Job: the second reduction in a servo's gear train, turning freely on a fixed Ø1.5 steel pin. All heights are in mm from the top of the Ø3.4 boss on which it rests.
- Input: a 12-tooth acetal pinion, module 0.3, 20°, shift +0.35, with teeth from −1.4 to 1.4. Reduction 48:12; this gear gives 0.025 of backlash.
- Output: a 30-tooth wheel, module 0.45, 25°, shift −0.2, from 1.4 to 4.3. Reduction 30:10; this gear gives 0.015 of backlash.
- Both mates turn on one axis, 9.0 away.
- A fixed surface lies below at −1.3, and a fixed boss above at 4.7; leave 0.2 of float.
- 52 mN m at stall, 1,300 rpm, greased.
- Quantity: 20,000 a year.

The small teeth decide the material. At stall they carry 52 / 2.25 = 23 N at module 0.45, so this gear is glass-filled polyamide. It is moulded in one piece, and the bore is reamed to 1.53 so that shrinkage doesn't set the fit.

Ten teeth at 25° with a shift of +0.2 are free of undercut, and 1.0 mm is left between their roots and the bore.

The wheel is 2 mm wide and starts at −1.0, which puts its whole face against the input pinion and leaves 0.3 mm to the surface below. Its underside is recessed by 1.0 over a 10 mm circle. The web so formed rests on the boss, and the gate's stub hides beside it. The pinion ends at 4.5, which gives the 0.2 of float.

CAD program (CadQuery, mm):

```python
"""Second gear.

z = 0 is the wheel's underside, 1.0 below the top of the boss; the mates' axis lies toward +y.
SECOND_Z, END_BOSS_TOP and SECOND_TOP are heights above the servo's underside.
"""

from math import acos, cos, pi, radians, sin, tan
import cadquery as cq

FINE_LEAD_IN = 0.15
STAGES = [(0.3, 12, 44), (0.3, 12, 48), (0.45, 10, 30), (0.6, 10, 26)]
TOOTH_FORMS = [(20, 0.35, 0.06), (20, 0.35, 0.05), (25, 0.2, 0.05), (25, 0.2, 0.08)]
PINION_THINNING = [0.03, 0.025, 0.015, 0.015]  # each pinion's share of the backlash; its wheel gives the rest
DEDENDUM = 1.25
SECOND_Z = 22.8
FACE_WIDTHS = [1.2, 2, 2.9, 4.4]
SECOND_TOP = 28.3
GEAR_BORE = 1.53
END_BOSS_TOP = 23.8
SECOND_RECESS_D = 10


def cored_hole(d, mouth, floor, lead_in):
    """A hole with a lead-in at its mouth; it has the diameter d at its floor."""
    r = d / 2
    return (
        cq.Workplane("XZ")
        .polyline([(0, mouth), (r + lead_in, mouth), (r, mouth + lead_in), (r, floor), (0, floor)])
        .close()
        .revolve(360, (0, 0, 0), (0, 1, 0))
    )


def polar(r, angle):
    return r * cos(angle), r * sin(angle)


def gear_outline(module, teeth, pressure_angle, shift, thinning, first_tooth):
    """Involute teeth, each flank in two arcs, with round roots; the first one points at the angle first_tooth."""
    pressure = radians(pressure_angle)
    pitch = module * teeth / 2
    base, tip, root = pitch * cos(pressure), pitch + module * (1 + shift), pitch - module * (DEDENDUM - shift)
    foot = max(base, root + module / 4)
    lower, upper = ([foot + (tip - foot) * part for part in parts] for parts in ((0, 0.1, 0.3), (0.3, 0.6, 1)))

    def half(r):
        roll = acos(base / r)
        return (pi / 2 + 2 * shift * tan(pressure) - thinning / module) / teeth + tan(pressure) - pressure - tan(roll) + roll

    step = 2 * pi / teeth
    start = radians(first_tooth)
    outline = cq.Workplane("XY").moveTo(*polar(foot, start - half(foot)))
    for a in (start + k * step for k in range(teeth)):
        for radii in (lower, upper):
            outline = outline.threePointArc(*[polar(r, a - half(r)) for r in radii[1:]])
        outline = outline.threePointArc(polar(tip, a), polar(tip, a + half(tip)))
        for radii in (upper, lower):
            outline = outline.threePointArc(*[polar(r, a + half(r)) for r in (radii[1], radii[0])])
        outline = outline.threePointArc(polar(root, a + step / 2), polar(foot, a + step - half(foot)))
    return outline.close()


def pinion_outline(stage, toward):
    """The pinion of a stage, a tooth toward its wheel."""
    module, teeth, _ = STAGES[stage]
    pressure_angle, shift, _ = TOOTH_FORMS[stage]
    return gear_outline(module, teeth, pressure_angle, shift, PINION_THINNING[stage], toward)


def wheel_outline(stage, toward):
    """The wheel of a stage, a gap toward its pinion."""
    module, _, teeth = STAGES[stage]
    pressure_angle, shift, backlash = TOOTH_FORMS[stage]
    return gear_outline(module, teeth, pressure_angle, -shift, backlash - PINION_THINNING[stage], toward + 180 / teeth)


# Runs on the fixed pin; its recessed web bears on the boss
result = (
    wheel_outline(1, 90)
    .extrude(FACE_WIDTHS[1])
    .union(pinion_outline(2, 90).extrude(SECOND_TOP - SECOND_Z))
    .cut(cq.Workplane("XY").circle(SECOND_RECESS_D / 2).extrude(END_BOSS_TOP - SECOND_Z))
    .cut(cored_hole(GEAR_BORE, END_BOSS_TOP - SECOND_Z, SECOND_TOP - SECOND_Z, FINE_LEAD_IN))
)
```
